Air must not slip round the edge of a round HEPA cartridge at a robot vacuum's outlet. The cartridge is 96 mm across and sits in a housing bored 96.8 mm. Behind it the housing has a flat ledge that runs inward to 88 mm. With the outlet cap shut, the cartridge's back stands 2 mm from that ledge.

The cap only snaps on, so it can't press hard. Cleaners change the cartridge by hand, and the seal should stay behind in the housing. There are two outlets on each machine: 8,000 a year.

Soft foam is right here, because a snap-on cap gives little force. The seal is a flat ring, stamped out on a steel-rule die.

It is 96 mm outside, to drop into the bore, and 88 mm inside, flush with the ledge so that it takes nothing from the air's passage. That leaves a 4 mm wide face against the cartridge's rim.

The foam is 3 mm thick in a 2 mm gap. Squeezed by a third, it takes up small errors in the cartridge and cap. Adhesive on the ledge side keeps it in place when the cartridge comes out.

The part in FreeCAD (millimetres):

```python
"""Filter seal."""

import FreeCAD as App
import Part
from FreeCAD import Vector


def ring(outside, inside, start, end):
    base = Vector(0, 0, start)
    outer = Part.makeCylinder(outside / 2, end - start, base)
    inner = Part.makeCylinder(inside / 2, end - start, base)
    return outer.cut(inner)


FILTER_SEAL = (96, 88, 3)

result = ring(*FILTER_SEAL[:2], 0, FILTER_SEAL[2])
Part.show(result)
```
